An upright shaft in a floor robot drives a level axle through a right-angle gear pair. This is the small gear, on the shaft. Datum: the point where both axes cross, z up along the shaft.

- Mating gear: nylon, 15 mm across, 18 straight bevel teeth, module 0.8, 20 degrees, profile shift -0.2. The pair must reduce 1.5:1.
- Shaft: 3.0 mm steel with a knurl. Its 4.6 mm head ends at z = 5, and the gear goes on from above down to the head.
- The gears' thrust pushes this gear up against an acetal face at z = 11.05. That face is 6.7 mm across and has a recess 5 mm wide and 0.6 mm deep round the shaft.
- Torque: 8 mN m in use, 103 with the wheels jammed. Speed 210 rpm.
- Greased once, for life.
- 100,000 a year.

The ratio gives 12 teeth, with a profile shift of +0.2 to match the wheel. They lie between z = 5, on the shaft's head, and z = 8.

The jam sets the strength. The wheel reaches up to z = 7.5, so it bears on 3.0 mm of each tooth's length. At the middle of that the radius is 4.2 mm, so 103 mN m makes 25 N. That is about 40 MPa in bending, some 60% of what acetal stands. Acetal also runs well on the nylon wheel with little grease, and moulded teeth are ready to use. On the acetal face above it would wear fast if dry, so the hub's end must be greased too; the thrust there is only about 0.4 N in use.

Above the teeth a 6 mm hub reaches up to z = 11 and takes the thrust. It bears on the ring outside the 5 mm recess. The moulding gate sits on the hub inside that ring, so that its stub hangs in the recess and never rubs. The bore is 0.04 mm under the shaft's size, and the knurl bites into it over 5.8 mm, all but the lead-in.

CAD program (build123d, mm):

```python
"""Bevel pinion."""

from math import acos, atan, cos, degrees, pi, radians, sin, tan
from build123d import *

DRAFT = 1
WHEEL_D = 28
HUB_D = 6.4
AXLE_Z = WHEEL_D / 2
SHAFT_D = 3
PRESS = 0.04
BEVEL_STAGE = (0.8, 12, 18)
PRESSURE_ANGLE = radians(20)
BACKLASH = 0.2
SHAFT_Z = 19
BOTTOM = (Align.CENTER, Align.CENTER, Align.MIN)
CUT, KEEP = Mode.SUBTRACT, Mode.INTERSECT


def polar(r, angle, about=(0, 0)):
    return about[0] + r * cos(radians(angle)), about[1] + r * sin(radians(angle))


def lean(height, draft=DRAFT):
    """How far a drafted face moves over a height."""
    return height * tan(radians(draft))


def peg(spots, z0, z1, d, draft=DRAFT, mode=Mode.ADD):
    """Round pins or holes, d across at z0, that narrow toward z1."""
    ends = (d / 2, d / 2 - lean(abs(z1 - z0), draft))
    with Locations(*[(x, y, min(z0, z1)) for x, y in spots]):
        if draft:
            Cone(*(ends if z1 > z0 else ends[::-1]), abs(z1 - z0), align=BOTTOM, mode=mode)
        else:
            Cylinder(d / 2, abs(z1 - z0), align=BOTTOM, mode=mode)


def bore(spots, z0, z1, d, lead=0.3, draft=0):
    """Holes that open at z0 with a lead-in; short seats have no draft."""
    peg(spots, z0, z1, d, draft, CUT)
    past = lead + (0.1 if draft else 0)
    peg(spots, z0, z0 + (past if z1 > z0 else -past), d + 2 * lead, 45, CUT)


def involute(angle):
    return tan(angle) - angle


def half_tooth(module, teeth, shift, r):
    """Half the angle that a tooth takes up at radius r."""
    base = module * teeth / 2 * cos(PRESSURE_ANGLE)
    at_pitch = (pi / 2 + 2 * shift * tan(PRESSURE_ANGLE) - BACKLASH / 2) / teeth
    return at_pitch + involute(PRESSURE_ANGLE) - involute(acos(min(1, base / r)))


def flank(module, teeth, shift):
    """Root, start of the involute, its middle and the tip, as (radius, half angle)."""
    pitch = module * teeth / 2
    root, tip = pitch + (shift - 1.25) * module, pitch + (shift + (0.85 if shift > 0 else 1)) * module
    start = max(pitch * cos(PRESSURE_ANGLE), root + 0.2 * module)
    return [(r, half_tooth(module, teeth, shift, r)) for r in (root, start, (start + tip) / 2, tip)]


def toothed(teeth, points, phase):
    """A wheel's outline from the four points of a flank; a tooth points along phase."""
    with BuildSketch() as s:
        with BuildLine():
            for k in range(teeth):
                at, step = phase + 360 * k / teeth, 360 / teeth
                a, b, following = ([polar(r, mid + side * degrees(half)) for r, half in points] for mid, side in ((at, -1), (at, 1), (at + step, -1)))
                Line(a[0], a[1])
                ThreePointArc(*a[1:])
                Line(a[3], b[3])
                ThreePointArc(*b[:0:-1])
                Polyline(b[1], b[0], following[0])
        make_face()
    return s.sketch


def bevel(wheel, z0, z1, phase):
    """Straight bevel teeth between two planes; the cones' apex is the origin."""
    module, teeth, mate = BEVEL_STAGE[0], BEVEL_STAGE[1 + wheel], BEVEL_STAGE[2 - wheel]
    cone = atan(teeth / mate)
    virtual, rays = teeth / cos(cone), []
    for r, half in flank(module, virtual, -0.2 if wheel else 0.2):
        out = r - module * virtual / 2
        rays.append(((module * teeth / 2 + out * cos(cone)) / (module * mate / 2 - out * sin(cone)), half / cos(cone)))
    loft([Pos(0, 0, z) * toothed(teeth, [(slope * z, half) for slope, half in rays], phase) for z in (z0, z1)], ruled=True)


BEVEL_PINION_BACK = 8
BEVEL_PINION_END = 11

face = SHAFT_Z - AXLE_Z
with BuildPart() as p:
    bevel(False, face, BEVEL_PINION_BACK, 0)
    peg([(0, 0)], BEVEL_PINION_BACK, face, 11.2, mode=KEEP)
    peg([(0, 0)], BEVEL_PINION_BACK, BEVEL_PINION_END, HUB_D - 0.4, 0)
    bore([(0, 0)], face, BEVEL_PINION_END, SHAFT_D - PRESS, 0.2)

result = p.part
```
